The drone's arming switch sits in the nose of its body, and this part holds it there. The nose is a flat face 71.5 mm wide and 44 mm high. Measured from its centre, it has a 30 × 12 mm opening and four M3 threads on a 52 × 27 mm rectangle.

The switch is a snap-in type with a 24 × 7 mm body, 12 mm deep, and a 28 × 9 mm flange. Its catches open 2 mm behind the flange. It goes in from the front and must sit in the middle of the opening. The only load is a thumb on the button. Outdoor use, dry. We need 50 a year.

The switch settles the thickness: its catches open 2 mm behind the flange, so 2 mm sheet is gripped without a shim. I use 5052-H32 aluminium, laser-cut flat and black anodised. There is nothing to bend.

The slot is 24.4 × 7.4 mm, 0.2 mm clear all round, and the 28 × 9 mm flange hides its edge. Four 3.4 mm holes match the M3 threads on 52 × 27 mm.

The outline is 68 × 41 mm with 3 mm corners. That leaves about 1.8 mm of the flat showing at each side and 1.5 mm above and below, so the panel's edge never stands over the body's.

CAD program (build123d, mm):

```python
"""Front panel."""

from build123d import *

CLEAR = {2: 2.4, 2.5: 2.9, 3: 3.4, 4: 4.5, 5: 5.5}  # ISO 273 medium
PANEL = (68, 41, 2)
PANEL_SCREW_GRID = (52, 27)
SWITCH_SLOT = (24, 7)


def grid(pitch):
    return [(i * pitch[0] / 2, j * pitch[1] / 2) for i in (-1, 1) for j in (-1, 1)]


windows = [(0, 0)]
size = SWITCH_SLOT
radius = 1

with BuildPart() as plate:
    with BuildSketch():
        RectangleRounded(*PANEL[:2], 3)
        with Locations(grid(PANEL_SCREW_GRID)):
            Circle(CLEAR[3] / 2, mode=Mode.SUBTRACT)
        with Locations(windows):
            RectangleRounded(size[0] + 0.4, size[1] + 0.4, radius, mode=Mode.SUBTRACT)
    extrude(amount=PANEL[2])

result = plate.part
```
